Each chamber of a two-chamber vacuum pump needs one valve to let gas in and one to let it out, opening and closing 24 times a second on the gas alone. The valve is clamped between two flat PTFE layers, in a recess 21 mm across and 1 mm deep, with a groove 3 mm wide and 1 mm deep at its edge in both layers; on the centre line a 5 mm duct enters from above and a 4 mm port from below, and one side has a pocket, 12 mm across and 1.8 mm deep, for the valve to open into; a slot across the pocket's floor, 11.5 mm long, 3 mm wide and 1.5 mm deeper, lets the gas past a valve that lies open on it. It sees solvent and acid vapour and up to 1 bar when shut, must seal the joint between the layers as well, and 12,000 are needed a year.

One moulding does both jobs: a flap in the middle and a sealing rim round it. FFKM is the rubber that stands solvents and acids together.

The rim is 4 mm high and 1.8 mm wide, with round edges. The two grooves and the recess leave it 3 mm, a squeeze of 25%. The 1 mm disc inside it just fills the recess's depth and is not pinched.

The flap is 8 mm across, so it overlaps the 5 mm duct by 1.5 mm all round. One bar on that duct is 2 N, and the shear round its edge is 2 / (π × 5 × 1) = 0.13 MPa. A 2 mm slot frees the flap except at a neck 3.5 mm wide, which is its hinge and its spring.

Both faces are alike, so the same piece serves as inlet or outlet and cannot go in upside down.

CAD program (CadQuery, mm):

```python
"""Valve."""

import cadquery as cq

VALVE_D = 20.5
VALVE_T = 1
RIM_W = 1.8
RIM_H = 4
FLAP_D = 8
FLAP_NECK = 3.5
FLAP_SLOT = 2

rim = (
    cq.Workplane("XZ")
    .moveTo(VALVE_D / 2 - RIM_W / 2, 0)
    .slot2D(RIM_H, RIM_W, 90)
    .revolve(360, (0, 0, 0), (0, 1, 0))
)

# The disc ends inside the rim
disc = (
    cq.Workplane("XY")
    .circle(VALVE_D / 2 - RIM_W / 2)
    .extrude(VALVE_T / 2, both=True)
)

neck = (
    cq.Workplane("XY")
    .center(-VALVE_D / 2, 0)
    .rect(VALVE_D, FLAP_NECK)
    .extrude(2 * VALVE_T, both=True)
)

slot = (
    cq.Workplane("XY")
    .circle(FLAP_D / 2 + FLAP_SLOT)
    .circle(FLAP_D / 2)
    .extrude(VALVE_T, both=True)
    .cut(neck)
)

result = rim.union(disc).cut(slot)
```
